End closure for a coil's header, through which two separate streams of water pass.

- Header: 50 x 92 mm outside, aluminium 6063, furnace brazed. Its two chambers are 40 mm wide and 38 mm long, centred 22 mm either side of the middle, with 5 mm outer walls.
- Each stream is 80 l/min, at up to 8 bar.
- Each passes on through a tube end 39.9 mm in diameter. It is either brazed in, or a loose sleeve with O-rings of 2.5 mm section on a 36 mm groove. A sleeve is 19.6 mm long and bridges two of these parts that lie face to face.
- An M6 x 12 screw through a 2 mm wall holds the part, from the middle of one long side.
- Room: 50 mm wide, 110 mm long.
- 3,000 a year.

It joins a 6063 header in the furnace, so it is the same alloy: a sawn block 50 x 104 x 16 mm, milled and tapped.

Two sockets, 40 mm wide and 10 mm deep, take the tube ends. Two of them face to face hold a 19.6 mm sleeve with 0.4 mm to spare, and squeeze the O-rings by 0.5 mm, or 20%. A 30 degree lead-in, 1.2 mm deep, keeps the rings from being cut. Behind each socket a 34 mm bore leaves a shoulder, and the water runs at 1.5 m/s.

Placed over the chambers' centres, the sockets would leave only 4 mm between them. I set them at ±26 mm, which leaves 12 mm. Each bore then overlaps the header's outer wall by 2 mm, so the brazed land there shrinks to 3 mm. The 104 mm length keeps 6 mm outside each socket. The M6 thread is 12 mm deep and ends well clear of both.

CAD program (CadQuery, mm):

```python
"""Port cap."""

from math import radians, tan
import cadquery as cq

CAP = (50, 104, 16)
PORTS = [(0, -26), (0, 26)]
BORE = 34
SOCKET = 40
SOCKET_DEEP = 10
LEAD_IN = 1.2
CAP_TAP = 12


def header_cap():
    """Lies on a header at z = 0; its side is tapped for the casing's screw."""
    body = cq.Workplane("XY").box(*CAP, centered=(True, True, False))
    side = cq.Workplane("YZ", origin=(-CAP[0] / 2, 0, CAP[2] / 2))
    for d, depth in ((6, CAP_TAP), (5, CAP_TAP + 2)):
        body = body.cut(side.circle(d / 2).extrude(depth))
    return body


cap = (
    header_cap()
    .faces(">Z")
    .workplane(origin=(0, 0, CAP[2]))
    .pushPoints(PORTS)
    .cboreHole(BORE, SOCKET, SOCKET_DEEP)
)

lead_in = cq.Solid.makeCone(SOCKET / 2, SOCKET / 2 + LEAD_IN * tan(radians(30)), LEAD_IN)
for x, y in PORTS:
    cap = cap.cut(cq.Workplane(obj=lead_in).translate((x, y, CAP[2] - LEAD_IN)))      # leads an O-ring in

result = cap
```
